A spray boom on a drone hangs from the hub by a slanting stay with a ball joint at each end. The stay is made of two equal rods in line, joined by an M4 stud that enters each by 8.4 mm, with a nut between them; design the rod. Its two neighbours' faces, the ball socket at one end and the nut at the other, are 75.1 mm apart, and the socket brings an M4 shank 8 mm long. If somebody leans on the nozzle with 20 N, the stay carries about 115 N, in pull or push as the case may be. It gets wet with spray and should be light. 400 rods a year.

With a length set by the joints and threads set by their shanks, what is left to choose is the rod itself. A 7 mm round bar leaves 1.5 mm of wall round an M4 thread. The ring that remains has 26 mm², so 115 N gives less than 5 MPa.

In compression, a plain 7 mm aluminium rod as long as the whole stay, 173 mm between balls, would buckle at about 2.7 kN. The thinner stud in the middle lowers that, but even half of it would be more than ten times the load.

The rod is sawn from 6061-T6 bar, tapped at both ends and anodised; nothing else is machined. Both threads are 11 mm deep, more than the 8 mm shank and the 8.4 mm stud need, so the faces always meet before a thread bottoms. Both ends are alike, so the rod can't be fitted the wrong way round.

The part in CadQuery (millimetres):

```python
"""Boom stay. Half a stay; a stud with a nut joins the two."""

import math
import cadquery as cq

ARM_Z = 415
PITCH = {3: 0.5, 4: 0.7, 5: 0.8, 6: 1}  # metric coarse threads
PLATE_T = 2.5
HUB_LOW = -30
FLOOR_Z = ARM_Z + HUB_LOW
BELLY_Z = FLOOR_Z - PLATE_T
SKID_X = 272
SKID_Z = 16
SPLAY = 20
BAR_Z = 186
BOOM_PIVOT_Y = -33
STAY_X = 295
STAY_D = 7
STAY_TAP = 11
BALL_NECK = 9
BALL_SHANK = 10
STAY_SEAT = (-1, 0, 19)
STAY_LEAN = 28
STAY_NUT_H = 3.2
ANCHOR_DROP = 19


def tapped(d, depth):
    """A blind thread, drilled three pitches deeper."""
    drill = d - PITCH[d]
    end = depth + 3 * PITCH[d]
    point = drill / 2 / math.tan(math.radians(59))
    return (
        cq.Workplane("XZ")
        .polyline([(0, 0), (d / 2, 0), (d / 2, depth), (drill / 2, depth), (drill / 2, end), (0, end + point)])
        .close()
        .revolve(360, (0, 0), (0, 1))
    )


def leg_x(z):
    return SKID_X - (z - SKID_Z) * math.tan(math.radians(SPLAY))


BAR_X = leg_x(BAR_Z)
FOOT_WAY = cq.Vector(-math.sin(math.radians(STAY_LEAN)), 0, math.cos(math.radians(STAY_LEAN)))
STAY_TOP = cq.Vector(BAR_X, BOOM_PIVOT_Y, BELLY_Z - ANCHOR_DROP)
STAY_FOOT = cq.Vector(STAY_X, 0, BAR_Z) + cq.Vector(STAY_SEAT) + FOOT_WAY * BALL_NECK
STAY_L = ((STAY_TOP - STAY_FOOT).Length - STAY_NUT_H) / 2 - BALL_SHANK

thread = tapped(4, STAY_TAP)

result = (
    cq.Workplane("XY")
    .circle(STAY_D / 2)
    .extrude(STAY_L)
    .cut(thread)
    .cut(thread.mirror("XY").translate((0, 0, STAY_L)))
)
```
